Inside the body of a moving display animal, two pairs of 38.1 mm square tubes run lengthwise, one pair above the other, with 260.9 mm between their facing sides. Three uprights on each side tie upper to lower, and the front ones stand right under the neck's bearings, where weight, drive force and side wind add up to about 3.5 kN of compression. The space is damp but sheltered, and 180 uprights are needed a year.

At 3.5 kN a short upright hardly needs strength. Box tube of 38.1 x 38.1 x 2 mm has about 280 mm² of steel, so the stress is near 12 MPa, and at 261 mm long it won't buckle.

What settles the section is the joint. A post as wide as the tubes above and below puts its side walls in line with theirs, so the load passes from wall to wall and doesn't dent the middle of a thin face. It also lets one stock size serve the long tubes and the uprights.

The tube is S235, sawn square at both ends to the 260.9 mm gap and welded. Since both ends are then shut, a 4 mm vent is drilled through one wall, 25 mm from the lower end.

CAD program (OpenSCAD, mm):

```openscad
// Truss post.

$fn = 96;

SLAB = 19.05;
TRUSS = [38.1, 38.1, 2];
LOWER_Z = 1740;
NECK_Z = 2120;
PILLOW_HIGH = 42.9;
UPPER_Z = NECK_Z - PILLOW_HIGH - SLAB - TRUSS[0] / 2;
eps = 0.01;

module rounded_rectangle(w, h, r) {
    offset(r = r)
        square([w - 2 * r, h - 2 * r], center = true);
}

module box_section(w, h, wall) {
    difference() {
        rounded_rectangle(w, h, 2 * wall);
        rounded_rectangle(w - 2 * wall, h - 2 * wall, wall);
    }
}

VENT = 4;  // lets the air out of a tube that is welded shut

module vent(stock, at) {
    translate([-stock[0] / 2 - eps, 0, at])
        rotate([0, 90, 0])
            cylinder(d = VENT, h = stock[2] + 2 + eps);
}

LOWER_TOP = LOWER_Z + TRUSS[0] / 2;
UPPER_BOTTOM = UPPER_Z - TRUSS[0] / 2;
length = UPPER_BOTTOM - LOWER_TOP;

difference() {
    linear_extrude(height = length)
        box_section(TRUSS[0], TRUSS[1], TRUSS[2]);
    vent(TRUSS, 25);
}
```
